Needed: 400 a year of a thin drive shaft that runs the length of a robot's forearm. It must be able to pass 1.1 Nm, with peaks of 3.3 Nm, at up to 5,500 rpm. Its rear end lies 12 mm deep in a coupling's 12 mm bore. From that end, two ball bearings of 12 mm bore support it at 303 and 603 mm. In front it must plug blind onto a wrist shaft, 7.9 mm across, which begins at 784 mm; a cross pin, a slotted spring pin of 3 x 14 mm, stands in that shaft at 798 mm, and the shaft thickens at 810 mm. Everything runs inside a turning tube of 20 mm bore. It is fitted and withdrawn from the rear, with no view of the front.

Drawn S355 tube, 14 mm outside and 8 mm inside, gives the bore for the wrist shaft without deep drilling; 12 mm tube may come 0.08 mm under size, and would then not clean up. The drawn bore may come 0.15 mm small, so its front 25 mm are reamed to 8 mm for the 7.9 mm shaft. Outside, the tube is turned and ground to 11.97 mm over its whole length, so that both bearings slide to their places and leave 0.03 mm for retaining compound.

Between bearings 300 mm apart, taken as rigid, it whirls at π/2 × 3.6 / 300² × 5.17·10⁶ = 325 Hz, or 19,500 rpm, well above 5,500.

The tube is 807 mm long and stops 3 mm short of the wrist shaft's thicker part. Two opposite slots, 3.1 mm wide and 13 mm deep, take the cross pin. Their mouths flare and the bore has a 1 mm lead-in, so the tube finds shaft and pin when it is turned by hand. Behind the pin 2.5 mm stay free for length errors and warming.

The slots are drawn for a solid pin. A slotted spring pin is 3.3 to 3.5 mm across before it is pressed in, and its free ends spread again, so that they may jam in 3.1 mm or not enter at all. The wrist shaft's designer is therefore asked for a solid dowel pin instead, 3 mm across and 14 mm long, in a reamed hole with retaining compound, as the fit alone may leave it loose. It has 0.1 mm of play in the slots; wider ones would only add to that. No tubes are made until the wrist shaft has this pin. The model shows the tube alone.

A 3 mm cross hole, 6 mm from the rear end, pins it to the coupling.

The model, in FreeCAD:

```python
"""Inner tube, along z. Its rear end lies at z = -141, its front end at z = 666."""

import math
import FreeCAD as App
import Part
from FreeCAD import Vector

FOREARM_LENGTH = 970
EDGE = 0.4  # chamfer on turned edges
BOND = 0.03
B6701_BORE = 12
CROSS_X = -105
CENTRE_PIN_Z = 208
APEX_X = FOREARM_LENGTH + CROSS_X
INNER_START = -141
INNER_END = APEX_X - CENTRE_PIN_Z + 9
INNER_OUTSIDE = B6701_BORE - BOND
INNER_BORE = 8
TUBE_MOUTH = 1
PIN_SLOT = (3.1, 13, 1)  # for a solid 3 mm dowel pin in the wrist shaft; a spring pin's ends spread too wide
COUPLING_PIN_X = -135
COUPLING_PIN_D = 3


def is_mouth(edge):
    """Whether an edge is the front rim of the bore."""
    return (isinstance(edge.Curve, Part.Circle)
            and abs(edge.Curve.Radius - INNER_BORE / 2) < 1e-6
            and abs(edge.Curve.Center.z - INNER_END) < 1e-6)


def turned_tube():
    """The tube with chamfered ends and a wide lead-in at the front end of its bore."""
    length = INNER_END - INNER_START
    base = Vector(0, 0, INNER_START)
    tube = Part.makeCylinder(INNER_OUTSIDE / 2, length, base).cut(
        Part.makeCylinder(INNER_BORE / 2, length, base))
    rims = [e for e in tube.Edges if isinstance(e.Curve, Part.Circle) and not is_mouth(e)]
    tube = tube.makeChamfer(EDGE, rims)
    return tube.makeChamfer(TUBE_MOUTH, [e for e in tube.Edges if is_mouth(e)])


def drive_slot(slot):
    """The slot by which a tube's front end plugs onto a key or pin of the wrist; its mouth flares at 30 degrees.

    It runs across both walls.
    """
    width, length, flare = slot
    run = flare * math.sqrt(3)
    r = width / 2
    x = -30
    bottom = INNER_END - length
    left = Vector(x, -r, bottom + r)
    right = Vector(x, r, bottom + r)
    arc = Part.Arc(left, Vector(x, 0, bottom), right).toShape()
    sides = Part.makePolygon([
        right,
        Vector(x, r, INNER_END - run),
        Vector(x, r + 3 * flare, INNER_END + 2 * run),
        Vector(x, -r - 3 * flare, INNER_END + 2 * run),
        Vector(x, -r, INNER_END - run),
        left,
    ])
    return Part.Face(Part.Wire([arc] + sides.Edges)).extrude(Vector(60, 0, 0))


pin_hole = Part.makeCylinder(COUPLING_PIN_D / 2, 14, Vector(0, 7, COUPLING_PIN_X), Vector(0, -1, 0))

result = turned_tube().cut(drive_slot(PIN_SLOT)).cut(pin_hole)
Part.show(result)
```
